- Joins a drone's front left leg, as seen from in front of the nose, to its arm.
- Datum: craft centre in the arm's plane; r along the arm, mm.
- Arm: eight-sided, 34 across with 8 mm bevels. M5 threads stand square to both lower bevels at r 200 and 240. An antenna hangs at r 282.
- Leg: its axis meets the arm's underside at r 190, leaning 16° outward and 11° forward. The sole is 407 below the arm's centre; the leg's top is 260 up the axis from it.
- The leg is an eight-sided tube, 27 across inside at the top, narrowing by 0.9 over the first 45; inside corner radius 1.25. An M4 bolt crosses it 20 below the top, in the upright plane through the leg's axis. The moulding gate leaves a scar on the top rim, a quarter turn from the bolt, toward the nose.
- A 22 × 2 aluminium tube, 168 long, is bonded in along the axis, from 45 below the leg's top.
- Body shell: ends at r 190 along the arm. It is notched from r 161 at the arm, 43 wide, narrowing to 39 wide from r 182 at 56 below the arm's centre.
- Landing: 420 N up and 210 N sideways at the sole.
- 100 a year.

The leg leans two ways at once, so this corner has a shape of its own. At 100 a year that suits printing in PA12 powder, which needs no tool for the slanting bores.

A saddle 10 mm thick and 50 mm wide wraps the arm's lower bevels from r 191 to 250, clear of the antenna. Four M5 screws hold it, their heads seated square to the bevels.

Below it an eight-sided column, 35 mm across, follows the leg's axis. It ends in a 45 mm tenon that enters the leg with 0.15 mm a side.

The landing puts 336 N across the leg, and 336 × 0.355 = 119 N m high up in the column. Nylon should not carry that alone, so the aluminium tube is gripped in the tenon and again near the arm. Between the grips the column is hollow, with a wall of 3 mm or more. A gusset on the outboard side leads the moment into the saddle, which remains the place to test.

CAD program (build123d, mm):

```python
"""Front left leg socket."""

import math
from build123d import *

ARM_Z = 407  # arm centre lines above the floor
POD_R = 707  # rotor axes
M4_HOLE = 4.5
M5_HOLE = 5.5
PRINT_GAP = 0.3
ARM = 34  # across the flats of the eight-cornered section
ARM_BEVEL = 8
LEG_LEAN, LEG_RAKE = 16, 11  # outward, and fore or aft
LEG_TOP_R = {"front": 190, "rear": 238}  # where a leg's axis meets the underside of its arm
LEG_LENGTH, LEG_TOP_W, LEG_LOW_W, LEG_WALL = 260, 32, 27, 2.5
TENON_LENGTH, LEG_BOLT_Z = 45, 240
LEG_DRAFT = math.degrees(math.atan((LEG_TOP_W - LEG_LOW_W) / 2 / LEG_LENGTH))
LEG_CORNER = LEG_WALL / 2  # inside the leg, and on the tenon that fits it
LEG_GATE = (0, (LEG_TOP_W - LEG_WALL) / 2, LEG_LENGTH)
SOCKET_W, SOCKET_HOLLOW = 35, (29, 85)  # the column's hollow narrows toward the arm: wide, long
LEG_CORE, CORE_GAP = (22, 2, 168), 0.15  # a bonded tube carries a landing's moment from the tenon up the column: outside, wall, long
SADDLE_T, SADDLE_W = 10, 50  # its flanks carry a drifting landing's moment to four M5 screws
SADDLE_TOP = ARM_BEVEL - ARM / 2
SADDLE_BEVEL = ARM_BEVEL + (SADDLE_W - ARM) / 2 - SADDLE_T * (math.sqrt(2) - 1)
SADDLE_SPAN = {"front": (191, 250), "rear": (208, 286)}
SADDLE_SCREW_R = {"front": (200, 240), "rear": (216, 272)}
LEG_BOX_DEPTH, LEG_BOX_END, LEG_BOX_ROOF = 37, 298, 12  # the deep bracket of a rear leg
GUSSET_W, GUSSET_DEPTH = 32, 34  # of a front leg, outboard of the column
LOW = (Align.CENTER, Align.CENTER, Align.MIN)
HIGH = (Align.CENTER, Align.CENTER, Align.MAX)


def outline(corners, plane=Plane.XY):
    """A sketch through corners (x, y), or (x, y, radius) where a corner is rounded."""
    points = [c[:2] for c in corners]
    if sum(a[0] * b[1] - a[1] * b[0] for a, b in zip(points, points[1:] + points[:1])) < 0:
        points.reverse()
    with BuildSketch(plane) as sketch:
        Polygon(*points, align=None)
        for x, y, radius in (c for c in corners if len(c) == 3):
            fillet(sketch.vertices().sort_by_distance((x, y, 0))[0], radius)
    return sketch.sketch


def both_sides(half):
    """The corners of a symmetric outline, from those on its +x side."""
    return [*half, *((-c[0], *c[1:]) for c in reversed(half) if c[0])]


def bevelled(width, height, bevel, *radius):
    a, b = width / 2, height / 2
    return both_sides([(a - bevel, -b, *radius), (a, bevel - b, *radius), (a, b - bevel, *radius), (a - bevel, b, *radius)])


def arm_section(grow=0, *radius):
    return bevelled(ARM + 2 * grow, ARM + 2 * grow, ARM_BEVEL + grow * (2 - math.sqrt(2)), *radius)


def eight_sides(across, *radius):
    return bevelled(across, across, across * (1 - math.sqrt(0.5)), *radius)


def tapered_down(plan, depth, angle):
    """A prism that hangs from a level sketch and narrows downward."""
    with BuildPart() as prism:
        extrude(plan, -depth)
        draft(prism.faces().sort_by(Axis.Z)[1:-1], Plane(plan.face()), -angle)
    return prism.part


def toward(origin, direction):
    """A place whose z axis has that direction: the mouth of a hole, or the seat of a screw."""
    return Plane(origin=origin, z_dir=direction).location


def saddle_seats(end, stand_off=0):
    """The screws of a leg socket, square to the two lower bevels of the arm; x is the radius."""
    half = (ARM - ARM_BEVEL) / 2 + stand_off * math.sqrt(0.5)
    return [toward((r, side * half, -half), (0, side, -1)) for r in SADDLE_SCREW_R[end] for side in (-1, 1)]


def leg_place(end, side):
    """From the leg's own coordinates (sole at the origin, x outward) to those of its arm; side is the way the leg leans out of the arm's plane."""
    lean, rake = math.tan(math.radians(LEG_LEAN)), math.tan(math.radians(LEG_RAKE))
    spread = Vector(lean + rake, side * (lean - rake), 0) / math.sqrt(2)
    up = (Vector(0, 0, 1) - spread).normalized()
    sole = Vector(LEG_TOP_R[end], 0, -ARM_Z) + spread * (ARM_Z - ARM / 2)
    return Plane(origin=sole, x_dir=spread - up * spread.dot(up), z_dir=up).location


def leg_width(z):
    return LEG_LOW_W + (LEG_TOP_W - LEG_LOW_W) * z / LEG_LENGTH


def leg_taper(low, high, inset=0):
    """A length of the leg's eight-sided taper, or of what lies within it, whose corners are rounded."""
    with BuildPart() as taper:
        add(tapered_down(outline(eight_sides(leg_width(high) - 2 * inset), Plane.XY.offset(high)), high - low, LEG_DRAFT))
        if inset:
            fillet(taper.edges().filter_by_position(Axis.Z, low + 1, high - 1), LEG_CORNER)
    return taper.part


def leg_column(end, side, across):
    with BuildPart() as column:
        extrude(outline(eight_sides(across), Plane(leg_place(end, side)).offset(LEG_LENGTH)), ARM_Z / 2)
    return column.part


end = "front"
side = -1

(start, stop), place = SADDLE_SPAN[end], leg_place(end, side)
with BuildPart() as socket:
    add(leg_column(end, side, SOCKET_W))
    split(bisect_by=Plane.XY.offset(-ARM / 2), keep=Keep.BOTTOM)
    extrude(outline(bevelled(SADDLE_W, ARM + 2 * SADDLE_T, SADDLE_BEVEL), Plane.YZ.offset(start)), stop - start)
    if end == "rear":
        with BuildSketch(Plane.XY.offset(-ARM / 2)):
            with Locations(((LEG_TOP_R[end] + LEG_BOX_END) / 2 - ARM / 4, 0)):
                SlotOverall(LEG_BOX_END - LEG_TOP_R[end] + ARM / 2, ARM)
        extrude(amount=-LEG_BOX_DEPTH)
        with Locations((LEG_BOX_END - ARM / 2 - 2, 0, -ARM / 2 - LEG_BOX_ROOF)):
            Cylinder(ARM / 2 - 6, LEG_BOX_DEPTH, align=HIGH, mode=Mode.SUBTRACT)
    else:
        under, heel = -ARM / 2, LEG_TOP_R[end] + ARM / 2
        extrude(outline([(start, under), (stop, under), (stop, under - SADDLE_T), (heel, under - GUSSET_DEPTH)], Plane.XZ), GUSSET_W / 2, both=True)
    split(bisect_by=Plane.XY.offset(SADDLE_TOP), keep=Keep.BOTTOM)
    extrude(outline(arm_section(), Plane.YZ), POD_R, mode=Mode.SUBTRACT)
    add(place * leg_taper(LEG_LENGTH - TENON_LENGTH, LEG_LENGTH, LEG_WALL + PRINT_GAP / 2))
    with Locations(place * Pos(0, 0, LEG_LENGTH - TENON_LENGTH)):
        Cylinder(LEG_CORE[0] / 2 + CORE_GAP, LEG_CORE[2], align=LOW, mode=Mode.SUBTRACT)
    with Locations(place * Pos(0, 0, LEG_LENGTH + 10)):
        Cone(SOCKET_HOLLOW[0] / 2, LEG_CORE[0] / 2, SOCKET_HOLLOW[1], align=LOW, mode=Mode.SUBTRACT)
    with Locations(place * toward((0, 0, LEG_BOLT_Z), (1, 0, 0))):
        Hole(M4_HOLE / 2, SOCKET_W)
    with Locations(place * Pos(LEG_GATE)):  # clears the scar of the leg's gate
        Cylinder(3.4 / 2, 1, align=LOW, mode=Mode.SUBTRACT)
    with Locations(*saddle_seats(end, SADDLE_T)):
        Cylinder(M5_HOLE / 2, 2 * SADDLE_T, align=HIGH, mode=Mode.SUBTRACT)
        Cylinder(10.2 / 2, ARM, align=LOW, mode=Mode.SUBTRACT)

result = socket.part
```
